A small stepper motor is bolted to its machine by this cap, which also carries the front bearing. Taking the mounting face as zero and counting into the motor, the 16 × 5 mm bearing starts at 0, coil ends with their insulation begin at 3 mm inside an octagon 19.05 mm to its flats, and the stator stack, 42 mm square with corners ground to a 50 mm circle, starts at 8 mm; outward, the machine takes a pilot of 22 mm (+0/-0.05), 2 mm high, round a 5 mm shaft. Four M3 screws from the machine, on a 31 mm square, enter up to 4.5 mm, and four M3 screws that hold the motor together arrive on the same centres from behind, up to 5 mm from the face; the bearing bears 48 N sideways and 26 N outward, the rotor's gap is 0.05 mm, and 500,000 caps are needed a year.

Both sets of screws lie on the same centres, so one M3 thread right through the 8 mm serves them from opposite ends. That saves four holes.

The bearing has to start level with the mounting face, so its shoulder goes into the pilot, whose 2 mm of height is there anyway. A relief 13 mm across and 0.3 mm deep lets the shoulder touch only the outer ring, and 1.7 mm of metal remains behind it. The shaft passes an 8.5 mm hole.

A380 is die-cast with 3 degrees of draft inside, then painted, turned and tapped. The pocket, 16.005 mm, and the corner lips' register, 50.01 mm, are turned together to within 0.025 mm, because any offset comes out of the rotor's gap. The lips reach 2 mm over the stack. A floor of 2.3 mm closes the coil room; the ring 0.5 mm deep round the pilot leaves 1.8 mm of it.

The model, in CadQuery:

```python
"""Front cap."""

import math
import cadquery as cq

SIDE = 42
LENGTH = 40
SCREW_PITCH = 31
PILOT_D, PILOT_H = 22, 2
SHEET = 0.5
STATOR_SHEETS = 46
STACK = STATOR_SHEETS * SHEET
STACK_CORNER_D = 50
POLES = 8
BEARING_D = 16
REAR_H = 9
FRONT_H = LENGTH - REAR_H - STACK
CAP_CORNER_D, CAP_BLEND = 54, 1.2
LIP_H, LIP_FROM = 2, 14.4  # the corner lips that centre the stack, and where they begin along a side
REGISTER_D = STACK_CORNER_D + 0.01  # a transition fit on the stack's bare corners
OUTER_DRAFT, INNER_DRAFT = 0.7, 3  # degrees, for the die
TROUGH, TROUGH_CORNER, CAST_R = 19.5, 1.5, 0.8  # the octagonal room for the coil ends, from the axis to its flats
FRONT_FLOOR = 2.3
BOSS_D = 20
POCKET_D = BEARING_D + 0.005  # in the lower part of H7: the outer rings slide
RELIEF_D, RELIEF_H = 13, 0.3  # the front shoulder touches the outer ring only
LEAD_IN = 0.3  # chamfers at pilot, lips and pockets
CENTRE_D = 8.5
RECESS_D, RECESS_H, RECESS_R, LEDGE_D = 33, 0.5, 0.4, 23
SCREW_D = 3
CLEARANCE_D = 3.4
POLE_ANGLE = 360 / POLES


def lean(height, degrees):
    return height * math.tan(math.radians(degrees))


def frame_outline(corner_d, blend, inset=0):
    """The square frame, with its corners cut on a circle."""
    return (
        cq.Sketch()
        .rect(SIDE - 2 * inset, SIDE - 2 * inset)
        .circle(corner_d / 2 - inset, mode="i")
        .vertices()
        .fillet(blend - inset)
        .reset()
    )


def octagon(flat, corner):
    radius = flat / math.cos(math.radians(POLE_ANGLE / 2))
    angles = [math.radians(POLE_ANGLE * (i + 0.5)) for i in range(POLES)]
    points = [(radius * math.cos(a), radius * math.sin(a)) for a in angles]
    return cq.Sketch().polygon(points + points[:1]).vertices().fillet(corner).reset()


def cap_block(height):
    """A cap's outside, which is widest at the stack's seat."""
    foot = frame_outline(CAP_CORNER_D, CAP_BLEND, lean(height, OUTER_DRAFT))
    seat = frame_outline(CAP_CORNER_D, CAP_BLEND).moved(cq.Location(cq.Vector(0, 0, height)))
    return cq.Workplane("XY").placeSketch(foot, seat).loft(ruled=True)


def lip_outline(register_d):
    return (
        frame_outline(CAP_CORNER_D, CAP_BLEND)
        .circle(register_d / 2, mode="s")
        .rect(2 * LIP_FROM, 2 * SIDE, mode="s")
        .rect(2 * SIDE, 2 * LIP_FROM, mode="s")
    )


def trough(floor, height, above=0):
    """The room for the coil ends, round the bearing boss."""
    depth = height - floor
    boss = cq.Solid.makeCone(
        BOSS_D / 2 + lean(depth, INNER_DRAFT),
        BOSS_D / 2 - lean(above, INNER_DRAFT),
        depth + above,
        pnt=cq.Vector(0, 0, floor),
    )
    return (
        cq.Workplane("XY", origin=(0, 0, floor))
        .placeSketch(octagon(TROUGH - lean(depth, INNER_DRAFT), TROUGH_CORNER))
        .extrude(depth + above, taper=-INNER_DRAFT)
        .cut(cq.Workplane(obj=boss))
        .faces("<Z")
        .edges()
        .fillet(CAST_R)
    )


def register_lead_in(height):
    """The chamfer inside the lips."""
    cone = cq.Solid.makeCone(
        REGISTER_D / 2,
        REGISTER_D / 2 + LEAD_IN,
        LEAD_IN,
        pnt=cq.Vector(0, 0, height + LIP_H - LEAD_IN),
    )
    return cq.Workplane(obj=cone)


def recess():
    """The shallow ring round the pilot."""
    return (
        cq.Workplane("XY")
        .circle(RECESS_D / 2)
        .circle(LEDGE_D / 2)
        .extrude(RECESS_H)
        .faces(">Z")
        .edges()
        .fillet(RECESS_R)
    )


def turned(points):
    """A profile of (radius, height) points, revolved round the axis."""
    return cq.Workplane("XZ").polyline(points).close().revolve(360, (0, 0, 0), (0, 1, 0))


lips = cq.Workplane("XY", origin=(0, 0, FRONT_H)).placeSketch(lip_outline(REGISTER_D)).extrude(LIP_H)

# NEMA 17 pilot
pilot = turned([
    (0, 0),
    (0, -PILOT_H),
    (PILOT_D / 2 - LEAD_IN, -PILOT_H),
    (PILOT_D / 2, LEAD_IN - PILOT_H),
    (PILOT_D / 2, 0),
])

# centre hole, relief and bearing pocket
bore = turned([
    (0, -PILOT_H),
    (CENTRE_D / 2 + LEAD_IN, -PILOT_H),
    (CENTRE_D / 2, LEAD_IN - PILOT_H),
    (CENTRE_D / 2, -RELIEF_H),
    (RELIEF_D / 2, -RELIEF_H),
    (RELIEF_D / 2, 0),
    (POCKET_D / 2, 0),
    (POCKET_D / 2, FRONT_H - LEAD_IN),
    (POCKET_D / 2 + LEAD_IN, FRONT_H),
    (0, FRONT_H),
])

cap = (
    cap_block(FRONT_H)
    .union(lips)
    .cut(register_lead_in(FRONT_H))
    .cut(trough(FRONT_FLOOR, FRONT_H, above=1))
    .cut(recess())
    .union(pilot)
    .cut(bore)
)

# NEMA 17: four M3 on a square of 31, tapped through
cap = (
    cap.copyWorkplane(cq.Workplane("YX"))
    .rarray(SCREW_PITCH, SCREW_PITCH, 2, 2)
    .cskHole(SCREW_D, CLEARANCE_D, 90)
)

result = cap
```
